In a pet robot's camera head the lens looks out through a black face that passes infrared, and light from the lamps beside it must not reach the lens through that face; this ring frames the lens, keeps the light out and holds a cover glass of 13 × 0.7 mm. Measured forward from the lamps' circuit board, the lens head is 14 mm across from 0.9 to 6.4 mm and sees 110°, while the face has a bore up to a shoulder at 7.7 mm, 16.25 mm across there and widening by 0.6° a side to 16.4 mm at the board, and a 14.5 mm hole beyond the shoulder, flush at about 8.8 mm. It is a visible part, and 50,000 are needed a year.

The ring has to be opaque where the face is not, so it is PA6 coloured with carbon black, which stops infrared too; a black dye may let it through. Nylon flows easily and fills the front rim, which is only about half a millimetre thick. But it takes up water from room air and grows by about 0.6%, which is 0.1 mm on the sleeve, and the play in the face's bore is only 0.05 mm. So the sizes hold for the ring as conditioned in room air, and the mould is cut to give them.

A sleeve 16.2 mm across runs back round the lens to the circuit board and closes the way for stray light. Its 14.3 mm bore clears the lens head by 0.15 mm all round. The sleeve stops against the face's shoulder, so the ring is put in from behind and can't be pushed out to the front.

The front is 14.4 mm across and ends 8.6 mm from the board, just below the face. The glass lies in a 13.1 mm recess on a ledge 0.6 mm thick, and the 12 mm aperture in it is for the 110° view. The mould parts at the back of the sleeve, which has 0.6° of draft.

The model, in build123d:

```python
"""Lens ring. Opaque. Its sleeve runs back round the lens to the lamps' board, and keeps the face's infrared out of the camera; its aperture passes 110 degrees.

z points forward from the glass's seat, which is 7.6 mm in front of the board. LIGHT_DEPTH (the board) and GLASS_DEPTH (the seat) are measured from the head's tilt axis."""

import math
from build123d import *

ADD = Mode.ADD
DRAFT, DEEP_DRAFT = 1, 0.6
LENS_RING_D = 14.4
GLASS_D = 13
GLASS_DEPTH = 67.6
APERTURE_D = 12
RING_SLEEVE_D, RING_BORE_D, RING_SHOULDER, RING_LEDGE_T = 16.2, 14.3, 0.1, 0.6
LIGHT_DEPTH = 60


def lean(length, draft=DRAFT):
    return length * math.tan(math.radians(draft))


def turned(*points, mode=ADD):
    """A body of revolution about z through (radius, height) points."""
    with BuildSketch(Plane.XZ) as half:
        with BuildLine():
            Polyline(*points, close=True)
        make_face()
    return revolve(half.sketch, Axis.Z, mode=mode)


r, glass, sleeve, inside, back = LENS_RING_D / 2, GLASS_D / 2, RING_SLEEVE_D / 2, RING_BORE_D / 2, LIGHT_DEPTH - GLASS_DEPTH
taper = lean(-back, DEEP_DRAFT)
with BuildPart() as ring:
    turned((inside + taper, back), (sleeve + taper, back), (sleeve, RING_SHOULDER), (r, RING_SHOULDER), (r, 1), (glass + 0.25, 1), (glass + 0.05, 0.7), (glass + 0.05, 0),
           (APERTURE_D / 2, 0), (APERTURE_D / 2, -RING_LEDGE_T), (inside, -RING_LEDGE_T))

result = ring.part
```
